- A hand lever that turns two sleeves together by 90 degrees, to bring a gear in and out of mesh.
- Datum: the sleeves' common axis, y along it.
- Each sleeve ends in a radial slot 8.1 mm wide and open outwards. The slot floors are at y = -48.5 and y = 87, and the two slots are in line.
- Each slot has an M4 thread in its floor, 11.5 mm from the axis. The sleeves are 32 mm across.
- A lock stops the rear sleeve alone, at both ends of the swing.
- The gear case between the slots reaches 55 mm from the axis within the swing; fingers need room beyond it.
- A handwheel's hub begins at y = 99.
- A hard pull is 200 N, midway between the sleeves.
- Outdoors, wet hands and gloves.
- 2,000 a year.

One bail joins both sleeves, so they cannot turn out of step. It is bent from 8 mm cold-drawn stainless 304 rod, which fits the slots, needs no coating and is smooth to grip.

The legs lie on the slot floors, with their centres at y = -52.5 and 91. The rear leg's outside is then at y = 95, 4 mm short of the handwheel's hub. Each leg runs straight to the crossbar, whose centre is 89 mm from the axis. That leaves 89 - 4 - 55 = 30 mm free over the case, and a gloved finger is some 25 mm thick. With the bar at 72 mm only about 13 mm would stay free, and the finger would be caught there as the lever swings.

The slots carry the torque; a 4.2 mm cross hole in each leg takes an M4 screw that only holds it in. At 200 N the middle of the crossbar sees at worst 200 × 143.5 / 4 = 7,200 N mm, and 7,200 / 50 = 144 MPa, about 36% of the rod's yield of 400 MPa.

The rear leg is loaded most, because a pull against the lock goes through it alone. Where it leaves the slot, 16 mm from the axis, it is bent by 200 × (89 - 16) = 14,600 N mm, or 292 MPa. Annealed rod yields at 205 MPa and would stay bent. Even if the front leg gave no help, so that 200 × 71.75 = 14,350 N mm twisted the rear one as well, the stress would be √(14,600² + 0.75 × 14,350²) / 50 = 383 MPa. The rod is therefore ordered cold-drawn, with a yield of at least 400 MPa.

Both bends share a 12 mm centreline radius, so one former makes the part. It bends the rod a little past square, because cold-drawn rod springs back more than annealed.

The model, in build123d:

```python
"""Clutch lever. The bail, with its legs along x from the sleeves' common axis."""

from build123d import *

X = Vector(1, 0, 0)
Y = Vector(0, 1, 0)
SIDES = (-1, 1)
FRONT_Y = 45.5
REAR_Y = 84
ECC_NOSE = 8
LEVER_D = 8  # cold-drawn rod, yield at least 400 MPa
LEVER_R = 12
LEVER_START = 8
LEVER_SCREW = 11.5
LEVER_REACH = 89  # the crossbar leaves 30 over the case for gloved fingers
LEVER_SINK = 5


def boss(d, at, way, length, mode=Mode.ADD):
    add(Solid.make_cylinder(d / 2, length, Plane(at, z_dir=way)), mode=mode)


def hole(d, at, way, depth):
    boss(d, at, way, depth, Mode.SUBTRACT)


LEVER_Y = [s * (wall + ECC_NOSE - LEVER_SINK + LEVER_D / 2) for s, wall in zip(SIDES, (FRONT_Y, REAR_Y))]

leg = [LEVER_START, LEVER_REACH]
with BuildPart() as lever:
    with BuildLine():
        FilletPolyline(*[(x, LEVER_Y[0], 0) for x in leg], *[(x, LEVER_Y[1], 0) for x in reversed(leg)], radius=LEVER_R)
    with BuildSketch(Plane((LEVER_START, LEVER_Y[0], 0), z_dir=X)):
        Circle(LEVER_D / 2)
    sweep()
    hole(4.2, (LEVER_SCREW, -REAR_Y, 0), Y, 3 * REAR_Y)

result = lever.part
```
